Gears, pulleys and joint housings in a robot's wrist drives sit on 20 mm shaft ends, and this part holds each hub against its shoulder. The hub is 20 mm long and the shaft ends 0.5 mm inside it, and a central M6 screw pulls on the part; the part lies on the hub's end face in a recess 27 mm across, or on the large bevel gear on a boss 27 mm across, and in some places another shaft's tip turns 4.5 mm above that face. A keyway 6 mm wide and 2.8 mm deep runs out through the face, and the bores of the two pinions have a 0.5 mm chamfer there. It must pass on about 8 kN of screw force at up to 4,000 rpm; each robot has 17, so 25,500 are needed a year.

Nothing may stand more than 4.5 mm above the hub, so the screw head has to sink into the washer. An M6 countersunk head of 13.4 mm over a 6.6 mm hole needs 3.4 mm of depth. A thickness of 4 mm holds it flush and leaves 0.5 mm to the turning tip.

The outside is 26 mm, which drops into the 27 mm recess and overlaps the 20 mm bore by 3 mm all round, less a 0.5 mm chamfer. That ring has about 175 mm². The keyway takes some 15 mm² of it, and on the pinions the bore's chamfer another 30 mm², so 8 kN presses on the 130 mm² left there with some 60 MPa, easy for steel. Because the shaft ends short, the force goes into the hub.

One size serves all 17 places. It is turned from C45 bar, drilled, countersunk and blackened.

The part in OpenSCAD (millimetres):

```openscad
// End washer.

$fn = 96;

eps = 0.01;

clearance = 6.6;        // M6
end_washer = [26, 4];   // diameter, thickness
screw_head = 13.44;     // ISO10642, M6
edge = 0.5;

// A disc from z = 0 on, with both standing edges chamfered.
module chamfered_disc(d, h, edge) {
    r = d / 2;
    rotate_extrude()
        polygon([
            [0, 0],
            [r - edge, 0],
            [r, edge],
            [r, h - edge],
            [r - edge, h],
            [0, h]
        ]);
}

// Cutter for a countersunk hole, down from z = 0.
module countersunk(d, sink, depth) {
    r = d / 2;
    sink_depth = (sink - d) / 2;
    rotate_extrude()
        polygon([
            [0, eps],
            [sink / 2 + eps, eps],
            [r, -sink_depth],
            [r, -depth],
            [0, -depth]
        ]);
}

module end_washer() {
    difference() {
        chamfered_disc(end_washer[0], end_washer[1], edge);
        translate([0, 0, end_washer[1]])
            countersunk(clearance, screw_head, end_washer[1] + 1);
    }
}

end_washer();
```
